In a 27 A, 480 V contactor one moving part must carry three contact bridges from the magnet's armature. Heights are from the floor of its slot, sideways positions from the centre.

- Slot: 75.2 × 11.2 mm at its mouth, 74.4 × 10.4 mm at the floor. Stroke 5 mm upward.
- Bridges: at 0 and ±24 mm, lying across the slot, 9 mm wide and 1.5 mm thick. Open, their upper faces are 21 mm up. Each has a spring below, 6 mm across and 13.5 mm long. The contacts meet after 4 mm.
- Armature: 56 mm long, lying 48 mm up. Its ears stand 10.5 mm apart, with a 3 mm pin 44 mm up.
- Return springs: 4.8 mm bore, at ±33 mm, seated 42 mm up. The housing is 48 mm up beyond ±28 mm, but for a well over each spring, 7.6 mm wide at its mouth and 62 mm up at its top.
- Auxiliary contact: a finger 5 × 5 mm enters one end by 7 mm, 31 to 36 mm up, and must stay fixed.

The springs total 37 N when shut. Arcs burn at every bridge. 3,000 a year.

The carrier slides between three phases at 480 V with arcs beside it, so it is compression-moulded in BMC, which insulates and does not melt.

It is a blade 10 mm thick and 74 mm long. Each bridge lies in a window 9.4 mm wide, pressed against the top by its spring. The contacts meet after 4 mm, and the last 1 mm of stroke squeezes the springs, which gives contact force and allows for wear. Between windows stand 14.6 mm of solid material. Small pips centre the springs.

The top edge is 56 mm long and backs the armature over its whole length. A 3.2 mm hole takes the armature's pin with a little play. Outside the armature the blade steps down to 42 mm for the return springs, so it stays 1 mm short of the housing at full stroke.

The socket for the auxiliary finger is 5.1 × 5.1 mm, which leaves 0.05 mm on each side of the finger for epoxy. A press fit of 0.08 mm would be too tight for BMC: it is 1.6% of the width, and even if the finger gave half of it, the socket would have to stretch 0.8%, where BMC breaks at about 0.5%. The 2.45 mm walls beside the finger would be likely to crack. A jig holds the finger square while the epoxy sets, as the gap alone would let it tilt by 0.8°. Pockets above the windows leave a 3 mm web and save moving mass. Faces are drafted 0.5° both ways from the middle.

CAD program (FreeCAD, mm):

```python
"""Carrier. X runs across the slot, Y along it and Z up; the slot's floor is at Z = 8."""

import math
import FreeCAD as App
import Part
from FreeCAD import Vector

DRAFT = 0.5
SLOPE = math.tan(math.radians(DRAFT))
PLAY = 0.2
BOND = 0.05  # a side, for epoxy
TIP_H = 1.5
PHASE_PITCH = 24
PHASES_Y = (PHASE_PITCH, 0, -PHASE_PITCH)
WELL_FLOOR = 8
SHELF_Z = 36
BRIDGE_W = 9
BRIDGE_T = 1.5
STROKE = 5
OVERTRAVEL = 1
PIP_D = 4.4
BRIDGE_TOP = SHELF_Z - 2 * TIP_H - STROKE + OVERTRAVEL
BRIDGE_SPRING = dict(outer=6, wire=0.6, fitted=13.5, free=18, coils=8)
BRIDGE_SEAT = BRIDGE_TOP - BRIDGE_T - BRIDGE_SPRING["fitted"]
CARRIER_HALF, CARRIER_END, CARRIER_SHOULDER, CARRIER_TOP = 5, 37, 50, 56
ARMATURE_PIN_D = 3
ARMATURE_PIN = (0, 52)
CORE_HALF = 28
RETURN_Y = 33
AUX_FINGER = (39, 44)
FINGER_HALF = 2.5
FINGER_END = 7 - CARRIER_END


def polygon(*points):
    return Part.makePolygon([Vector(*p) for p in points + points[:1]])


def arc(a, b, c):
    return Part.Arc(Vector(*a), Vector(*b), Vector(*c)).toShape()


def rect(x, y0, y1, z0, z1, radius=0):
    """A rectangular wire square to X, with rounded corners if a radius is given."""
    if not radius:
        return polygon((x, y0, z0), (x, y1, z0), (x, y1, z1), (x, y0, z1))
    r = radius
    k = r * (1 - math.sqrt(0.5))
    return Part.Wire([
        Part.makeLine(Vector(x, y0 + r, z0), Vector(x, y1 - r, z0)),
        arc((x, y1 - r, z0), (x, y1 - k, z0 + k), (x, y1, z0 + r)),
        Part.makeLine(Vector(x, y1, z0 + r), Vector(x, y1, z1 - r)),
        arc((x, y1, z1 - r), (x, y1 - k, z1 - k), (x, y1 - r, z1)),
        Part.makeLine(Vector(x, y1 - r, z1), Vector(x, y0 + r, z1)),
        arc((x, y0 + r, z1), (x, y0 + k, z1 - k), (x, y0, z1 - r)),
        Part.makeLine(Vector(x, y0, z1 - r), Vector(x, y0, z0 + r)),
        arc((x, y0, z0 + r), (x, y0 + k, z0 + k), (x, y0 + r, z0)),
    ])


def drafted_block(start, end, y0, y1, z0, z1, radius=0):
    """A block between two X coordinates; the draft narrows it toward the end."""
    d = abs(end - start) * SLOPE
    inner_radius = radius - d if radius else 0
    return Part.makeLoft([
        rect(start, y0, y1, z0, z1, radius),
        rect(end, y0 + d, y1 - d, z0 + d, z1 - d, inner_radius),
    ], True, True)


def sliding_blade():
    """The stepped blade, drafted away from a parting at X = 0."""
    d = CARRIER_HALF * SLOPE
    k = d * math.sqrt(0.5)
    end, core = CARRIER_END - d, CORE_HALF - d
    floor, shoulder, top = WELL_FLOOR + d, CARRIER_SHOULDER - d, CARRIER_TOP - d
    faces = []
    for way in (-1, 1):
        x = way * CARRIER_HALF
        # bottom and top
        faces.append(Part.Face(polygon((0, -CARRIER_END, WELL_FLOOR), (0, CARRIER_END, WELL_FLOOR), (x, end, floor), (x, -end, floor))))
        faces.append(Part.Face(polygon((0, -CORE_HALF, CARRIER_TOP), (0, CORE_HALF, CARRIER_TOP), (x, core, top), (x, -core, top))))
        for s in (-1, 1):
            # end, shoulder and side of the core
            faces.append(Part.Face(polygon((0, s * CARRIER_END, WELL_FLOOR), (0, s * CARRIER_END, CARRIER_SHOULDER), (x, s * end, shoulder), (x, s * end, floor))))
            faces.append(Part.Face(polygon((0, s * CARRIER_END, CARRIER_SHOULDER), (0, s * CORE_HALF, CARRIER_SHOULDER), (x, s * CORE_HALF, shoulder), (x, s * end, shoulder))))
            faces.append(Part.Face(polygon((0, s * CORE_HALF, CARRIER_SHOULDER), (0, s * CORE_HALF, CARRIER_TOP), (x, s * core, top), (x, s * core, CARRIER_SHOULDER))))
            # the draft opens the inner corner into a slim cone
            corner = Vector(0, s * CORE_HALF, CARRIER_SHOULDER)
            line = Part.makeLine(corner, Vector(x, s * CORE_HALF, shoulder))
            faces.extend(line.revolve(corner, Vector(-s, 0, 0), 90).Faces)
        # flat face
        lower = Part.makePolygon([Vector(x, y, z) for y, z in (
            (-CORE_HALF, shoulder), (-end, shoulder), (-end, floor),
            (end, floor), (end, shoulder), (CORE_HALF, shoulder))])
        upper = Part.makePolygon([Vector(x, y, z) for y, z in (
            (core, CARRIER_SHOULDER), (core, top), (-core, top), (-core, CARRIER_SHOULDER))])
        right = arc((x, CORE_HALF, shoulder), (x, CORE_HALF - k, CARRIER_SHOULDER - k), (x, core, CARRIER_SHOULDER))
        left = arc((x, -core, CARRIER_SHOULDER), (x, -CORE_HALF + k, CARRIER_SHOULDER - k), (x, -CORE_HALF, shoulder))
        faces.append(Part.Face(Part.Wire(lower.Edges + [right] + upper.Edges + [left])))
    return Part.Solid(Part.Shell(faces))


def bridge_window(body, y, seat, other_end):
    """The window for a bridge and its spring, with a pip on the spring's seat."""
    flare = CARRIER_HALF * SLOPE
    for way in (-1, 1):
        body = body.cut(drafted_block(way * CARRIER_HALF, 0, y - BRIDGE_W / 2 - PLAY, y + BRIDGE_W / 2 + PLAY, seat - flare, other_end + flare))
    return body.fuse(Part.makeCylinder(PIP_D / 2, 2, Vector(0, y, seat - 1)))


carrier = sliding_blade()
for y in PHASES_Y:
    carrier = bridge_window(carrier, y, BRIDGE_SEAT, BRIDGE_TOP)
    for way in (-1, 1):
        carrier = carrier.cut(drafted_block(way * CARRIER_HALF, way * 1.5, y - BRIDGE_W / 2, y + BRIDGE_W / 2, BRIDGE_TOP + 4, CARRIER_SHOULDER - 4, 1.5))

# A hole whose two core pins meet in the middle
pin_r = (ARMATURE_PIN_D + PLAY) / 2
for way in (-1, 1):
    carrier = carrier.cut(Part.makeCone(pin_r, pin_r - CARRIER_HALF * SLOPE, CARRIER_HALF, Vector(way * CARRIER_HALF, *ARMATURE_PIN), Vector(-way, 0, 0)))

# The socket that the auxiliary finger is glued in
carrier = carrier.cut(Part.makeBox(
    2 * (FINGER_HALF + BOND), FINGER_END + CARRIER_END + 1, AUX_FINGER[1] - AUX_FINGER[0] + 2 * BOND,
    Vector(-FINGER_HALF - BOND, -CARRIER_END - 1, AUX_FINGER[0] - BOND)))

for y in (-RETURN_Y, RETURN_Y):
    carrier = carrier.fuse(Part.makeCylinder(PIP_D / 2, 4, Vector(0, y, CARRIER_SHOULDER - 1)))

result = carrier.removeSplitter()
Part.show(result)
```
